This shaft carries a small robot's road wheel and brings the gearbox's torque to it. All positions run outward from the gearbox's inner face.

- 0 to 1.9: plain bearing, bore 2.1 mm
- 2 to 6.05: a gear that spins freely on the shaft at nine times its speed, bore 2.1 mm
- 6.4 to 9.05: output gear of PA6, bore 1.92 mm, must turn with the shaft
- 9.2 to 13.6: plain bearing, bore 3.1 mm
- 13.75 to 19.45: wheel hub of acetal, bore 1.92 mm, must turn with the shaft

Gear and hub must stop at 9.05 and 13.75 without being measured in, and the outer bearing slips on over the hub's end. The tyre presses with up to 21 N at 16.5. Torque reaches 47 mN·m at stall, and normal speed is 126 rpm. Grease is allowed, rust isn't. Quantity: 6,000 a year.

Two bearing sizes and two stops suggest a stepped shaft: a 3 mm journal between 2 mm ends, 18.8 mm long in all.

The journal is 4.7 mm long. Its shoulders are the stops for gear and hub, which leaves 0.15 mm of end play on each side of the 4.4 mm bearing. Both are pressed on with 0.08 mm of interference, and knurls under them hold the torque. The hub's end is thinner than the 3.1 mm bearing, so its knurl passes through freely.

At the outer shoulder the tyre's load bends the 2 mm end with 21 × 2.75 = 58 N·mm, or 74 MPa. Stall torque adds 30 MPa of shear. Both are low for stainless steel 303, which also turns cleanly and doesn't rust.

It starts as ground 3 mm bar, and only the ends are turned, so the journal's surface comes ready-made. The inner end runs in a bearing too and carries the free gear, so up to 6.05 it is turned smooth, to Ra 0.8, and stays clear of the knurl. Chamfers of 0.3 mm start the presses.

The model, in CadQuery:

```python
"""Output shaft. z = 0 is its inner end, 0.4 mm outward from the gearbox's inner face. Gear and hub stop on the journal's shoulders, and the outer bearing passes the hub's knurl freely. Both knurls are drawn plain"""

import cadquery as cq

CASE_H = 9.2
BOSS_END = 13.6
FLOAT = 0.15
GEAR_SEAT, HUB_W = CASE_H - FLOAT, BOSS_END + FLOAT  # the shaft's two shoulders
SHAFT_D, JOURNAL_D, SHAFT_W, SHAFT_L, SHAFT_END = 2, 3, 0.4, 18.8, 0.3

journal = (
    cq.Workplane("XY", origin=(0, 0, GEAR_SEAT - SHAFT_W))
    .circle(JOURNAL_D / 2)
    .extrude(HUB_W - GEAR_SEAT)
    .edges("%CIRCLE")
    .chamfer(0.1)
)

shaft = (
    cq.Workplane("XY")
    .circle(SHAFT_D / 2)
    .extrude(SHAFT_L)
    .edges("%CIRCLE")
    .chamfer(SHAFT_END)
    .union(journal)
)

result = shaft
```
